Six of these hold the rear cover of a robot's tower off its frame, so 900 a year. The cover comes off for service, from outside; the post stays.

Take the centre of the foot as datum. The foot stands on a slotted side of a 20 mm wide aluminium upright: a slot 6.2 mm wide runs up its middle, and a 5.5 mm hole goes through it on the post's axis. The cover's inner face crosses that axis 68 mm away. It is crowned and stands 5.2° off parallel to the foot, turned about the upright's direction. The cover has a 5.5 mm hole there, square to its face. Formed covers vary by a few tenths.

The load is a hand pushing on the cover, indoors.

A short strut with two faces is a sawing job. I cut 20 mm square ABS bar, as wide as the upright it stands on, with one end square and the other mitred by 5.2° so that the cover lies flat on it. Cut square, it would touch on one edge and the screw would pull the cover out of shape. The length on the axis is about 67.8 mm, just short of the cover.

The foot takes an M5 screw through the upright. The cover takes an M4 from outside, whose clearance in the 5.5 mm hole absorbs the forming scatter. Threads cut in ABS would wear with repeated service, so both ends are drilled for heat-set inserts, 6.4 and 5.6 mm across and 12 mm deep. The usual M5 and M4 inserts want that much: holes just 1 mm wider than the threads, 6 and 5 mm, would be 0.4 and 0.6 mm too tight, and the inserts would push melted ABS up onto faces that must lie flat. If the chosen insert's sheet gives another size, the drill follows the sheet. The M5's insert faces the upright's slot, which gives it next to nothing to bear on, so that screw is tightened to 1 Nm and no more: it then pulls with about 1 kN, or 6 MPa in shear round an insert 8 mm long, which ABS bears well. The M4's insert has little more to bear on, as it faces the cover's 5.5 mm hole, so that screw is tightened to 0.5 Nm and no more: about 0.6 kN, and again 6 MPa round an insert 6 mm long. The hole at the cover is drilled square to the mitre, so the screw's head sits flat.

The model, in CadQuery:

```python
"""Cover post."""

import math
import cadquery as cq

FACE_R = 1500
HALF_D = 222  # depth
WALL = 3
GLUE = 0.15
PROFILE = 20
FRAME = 135
DOWN = (0, 0, -1)
LEFT = (1, 0, 0)


def post_pad():
    """Where a post of the rear cover ends, seen from its foot."""
    turn = math.asin(FRAME / FACE_R)
    r = FACE_R - WALL - GLUE
    x = r * math.sin(turn) - FRAME
    z = r * math.cos(turn) - (FACE_R - HALF_D) - (FRAME + PROFILE / 2)
    return cq.Plane(
        origin=(x, 0, z),
        xDir=(math.cos(turn), 0, -math.sin(turn)),
        normal=(math.sin(turn), 0, math.cos(turn)),
    )


INSERT_DEPTH = 12
INSERT_HOLE = {4: 5.6, 5: 6.4}  # for the usual M4 and M5 inserts


def insert_bore(size, plane):
    """A drilled hole for a heat-set insert, with room for the screw's tip."""
    r = INSERT_HOLE[size] / 2
    tip = -INSERT_DEPTH - r / math.tan(math.radians(118 / 2))
    bore = (
        cq.Workplane("XZ")
        .polyline([(0, 1), (r, 1), (r, -INSERT_DEPTH), (0, tip)])
        .close()
        .revolve(360, (0, 0, 0), (0, 1, 0))
    )
    return cq.Workplane(obj=bore.val().moved(plane.location))


def make_cover_post():
    pad = post_pad()
    foot = cq.Plane(origin=(0, 0, 0), xDir=LEFT, normal=DOWN)
    mitre = cq.Workplane(pad).rect(3 * PROFILE, 3 * PROFILE).extrude(PROFILE)
    return (
        cq.Workplane("XY")
        .rect(PROFILE, PROFILE)
        .extrude(pad.origin.z + 5)
        .edges("|Z")
        .fillet(2)
        .cut(mitre)
        .cut(insert_bore(5, foot))
        .cut(insert_bore(4, pad))
    )


result = make_cover_post()
```
